- Arm that carries a rotor pod off the cabin wall of a small aircraft.
- Datum: rotor centre; x forward, y left, z up.
- Root: wall face at y = 411.5. Four M10 screws at x = 45 and 158, z = -96 and 68. Two 8 mm dowels at (63, -96) and (140, 68), 12.5 deep in the arm.
- Pod: upright axis at x = 581, y = 688, turned 17° outward. Its tongue, 40 thick and 100 high, points back to the arm with its middle at z = -110. It ends 200 from the pod's axis. The pod's round shell is 143 across.
- Four M8 bolts cross the tongue, 120 and 182 from the pod's axis, 25 above and below its middle. Allow about 1.3 mm of resin on each side.
- Two 13 mm and two 4.5 mm cables run inside.
- Thrust: 1,340 N upward on the pod's axis.
- Rain, -10 to 45 °C. Six a year.

The arm must curve, drop 96 mm and stay hollow for the cables. A sand casting round one core does this in one piece, and six a year suits simple patterns. A356 fills thin walls well.

The walls are 4 mm, set by casting and not by stress. Only at the socket do the sides differ: they run from 5.7 mm at the parting to about 3.5 mm near the bottom, a short stretch that A356 still fills. Where the arm has narrowed to about 62 × 135, 386 N m over 51,800 mm³ is only 7.5 MPa. The outside has 1.2° of draft.

The root flange is 170 × 194 and 16 thick. In a sharp corner between the arm's 4 mm walls and its outer face, the casting would tear as it shrinks, so a 6 mm radius rounds this corner above, below and behind the arm. In front the flange ends 1 to 3 mm from the arm, which leaves no room, and the radius fades out. The flange's rear bar is about 18 wide and its lower bar 33 high, so the rear bar freezes first and can't feed the lower one, which may turn porous round its two screws and its dowel. The mould needs an iron chill along the lower bar's outer face, so that this bar freezes first. The root face is milled and the dowel holes are reamed. If the dowels alone took the twist and thrust, the worse one would bear with 3.9 kN over 8 × 12.5 mm, or 39 MPa.

The tip is a socket 42.6 wide in a 54 mm section. It stays as cast, because resin takes up its errors; only its bolt seats and holes are machined.

The part in CadQuery (millimetres):

```python
"""Front pylon left."""

import math
import cadquery as cq

HOOP_W = 30
HOOP_Y = 395
WEB_Y = HOOP_Y + HOOP_W / 2
WEB = 1.5
ROOT_Y = WEB_Y + WEB
POD_X, FRONT_POD_Y, FRONT_SPLAY = 581, 688, 17
PYLON_H, PYLON_W, PYLON_R, PYLON_WALL = 135, 54, 10, 4
PYLON_PARTING, PYLON_DRAFT = -62, 1.2
ROOT_Z, TIP_Z, TIP_S, SOCKET_S, SOCKET_W = -14, -110, -74, -215, 42.6
FRONT_PYLON = [((170, 372), (26, 372), ROOT_Z), ((174, 412), (28, 440), ROOT_Z), ((192, 442), (62, 520), ROOT_Z),
               ((225, 474), (140, 574), -24), ((266, 520), (222, 605), -60), ((318, 570), (297, 628), -98)]
FRONT_FLANGE, FLANGE_H, FLANGE_T = (12, 182), 194, 16  # the front flange's back bar freezes before its lower bar, which needs a chill
FRONT_BOLTS, ROOT_BOLT_Z, ROOT_BOLT = (45, 158), 82, 10
ROOT_DOWEL = (8, 20)
ROOT_DOWEL_IN = 18
ROOT_FILLET = 6  # a sharp corner would tear as the casting shrinks
FRONT_ROUND = [(165.5, 43.5, 15, 90), (39.3, 43.3, 90, 180), (37.4, -60, 180, 180), (37.5, -71.3, 180, 270), (169, -71, 270, 345)]  # the way round the arm at its flange: x and z of a corner's centre, first and last angle
TIP_BOLTS = [(s, TIP_Z + z) for s in (-120, -182) for z in (-25, 25)]
TIP_SEAT_D = 18
TIP_GRIP = 50
M8_HOLE = 8.5
SIDES = (1, -1)  # left, right

pod = cq.Location((POD_X, FRONT_POD_Y, 0), (0, 0, FRONT_SPLAY))
lean = math.tan(math.radians(PYLON_DRAFT))


def root_dowels():
    """Each stands beside a bolt, diagonally across the flange."""
    return [(x + k * ROOT_DOWEL_IN, ROOT_Z - k * ROOT_BOLT_Z) for x, k in zip(FRONT_BOLTS, SIDES)]


def spot(place, *point):
    return cq.Vector(*(place * cq.Location(point)).toTuple()[0])


def flat(v):
    return cq.Vector(v.x, v.y, 0)


def pylon_section(inner, outer, low, high, insets, radius):
    """An upright outline between two points in plan. insets(z) draws its inner and its outer side in."""
    across = (outer - inner).normalized()
    levels = (low, PYLON_PARTING, high)
    points = [(insets(z)[0], z) for z in levels] + [((outer - inner).Length - insets(z)[1], z) for z in levels[::-1]]
    outline = cq.Wire.makePolygon([cq.Vector(x, z, 0) for x, z in points], close=True)
    outline = outline.fillet2D(radius, [v for v in outline.Vertices() if abs(v.Y - PYLON_PARTING) > 1])
    return outline.moved(cq.Plane(inner, across, across.cross(cq.Vector(0, 0, 1))).location)


def pylon_body(hollow, tip=TIP_S):
    """The outside of a left pylon, or the room in it, from behind the cabin wall to the tip."""
    heading = spot(pod, 1, 0, 0) - spot(pod, 0, 0, 0)
    rows = [*FRONT_PYLON, (*[spot(pod, SOCKET_S, k * PYLON_W / 2, 0).toTuple()[:2] for k in (-1, 1)], TIP_Z)]
    edges = []
    for k in (0, 1):
        points = [cq.Vector(*row[k], row[2]) for row in rows]
        ways = [cq.Vector(0, (points[1] - points[0]).Length, 0), heading * (points[-1] - points[-2]).Length]
        edges.append(cq.Edge.makeSpline(points, ways, parameters=[float(i) for i in range(len(rows))], scale=False))
    count, sections = 18, []
    for k in range(count + 1):
        at = k / count * (len(rows) - 1)
        inner, outer = (edge.positionAt(at, mode="parameter") for edge in edges)
        runs = [edge.tangentAt(at, mode="parameter") for edge in edges]
        skew = [1 / flat(run).normalized().cross(flat(outer - inner).normalized()).Length for run in runs]  # walls that cross the section aslant
        steep = max(1 / flat(run).Length for run in runs)
        square = (k / count) ** 6  # toward the socket the room's sides stand upright
        socket = (PYLON_W - SOCKET_W) / 2

        def insets(z):
            draft = lean * abs(z - PYLON_PARTING)
            return [s * ((1 - square) * (PYLON_WALL + draft) + square * socket if hollow else draft) for s in skew]

        half = PYLON_H / 2 - hollow * PYLON_WALL * steep
        sections.append(pylon_section(flat(inner), flat(outer), inner.z - half, inner.z + half, insets, PYLON_R - hollow * PYLON_WALL))
    end = cq.Solid.extrudeLinear(cq.Face.makeFromWires(sections[-1]), heading * (tip - SOCKET_S))
    return cq.Workplane(obj=cq.Solid.makeLoft(sections)).union(end)


def pylon_flange():
    """The root flange, with draft on its edges and its outer face."""
    (a, b), sections = FRONT_FLANGE, []
    for z in (ROOT_Z - FLANGE_H / 2, PYLON_PARTING, ROOT_Z + FLANGE_H / 2):
        draft = lean * abs(z - PYLON_PARTING)
        face_y = ROOT_Y + FLANGE_T - draft
        points = [(a + draft, ROOT_Y, z), (b - draft, ROOT_Y, z), (b - draft, face_y, z), (a + draft, face_y, z)]
        sections.append(cq.Wire.makePolygon([cq.Vector(*p) for p in points], close=True))
    return cq.Solid.makeLoft(sections, True)


def front_root_fillet():
    """Rounds the corner between the front arm and its flange. It fades out in front, where the flange ends close to the arm."""
    sections = []
    for x, z, first, last in FRONT_ROUND:
        for angle in range(first, last + 1, 15):
            out_x, out_z = math.cos(math.radians(angle)), math.sin(math.radians(angle))
            r = ROOT_FILLET * (out_z ** 2 if out_x > 0 else 1)

            def place(off, up):  # off the arm's side, and up from the flange's face, in which the fillet is sunk a little
                level = z + (PYLON_R + off) * out_z
                return cq.Vector(x + (PYLON_R + off) * out_x, ROOT_Y + FLANGE_T - lean * abs(level - PYLON_PARTING) + up - 0.05, level)

            middle = r * (1 - math.sqrt(0.5))
            crest, toe, deep = place(0, r), place(r, 0), place(-3, -3)
            sections.append(cq.Wire.assembleEdges([
                cq.Edge.makeThreePointArc(crest, place(middle, middle), toe),
                cq.Edge.makeLine(toe, deep),
                cq.Edge.makeLine(deep, crest),
            ]))
    return cq.Solid.makeLoft(sections, True)


def behind_wall(y=ROOT_Y):
    a, b = FRONT_FLANGE
    return cq.Workplane(origin=(a - 20, y - 200, -200)).box(b - a + 40, 200, 400, centered=False)


def root_bolts():
    return [(x, ROOT_Z + k * ROOT_BOLT_Z) for x in FRONT_BOLTS for k in SIDES]


root = cq.Workplane("XZ", origin=(0, ROOT_Y, 0))
part = (
    pylon_body(False)
    .cut(behind_wall(ROOT_Y + 1))
    .union(pylon_flange())
    .union(front_root_fillet())
    .cut(pylon_body(True, TIP_S + 10))
    .cut(root.pushPoints(root_bolts()).circle(ROOT_BOLT / 2).extrude(-(FLANGE_T + 1)))  # M10
    .cut(root.pushPoints(root_dowels()).circle(ROOT_DOWEL[0] / 2).extrude(-(FLANGE_T + 1)))
)
for k in SIDES:
    grip = cq.Workplane("XZ", origin=(0, k * TIP_GRIP / 2, 0)).pushPoints(TIP_BOLTS)
    seats = grip.circle(TIP_SEAT_D / 2).extrude(-10 * k)
    holes = grip.circle(M8_HOLE / 2).extrude(10 * k)
    part = part.cut(seats.val().moved(pod)).cut(holes.val().moved(pod))

result = part
```
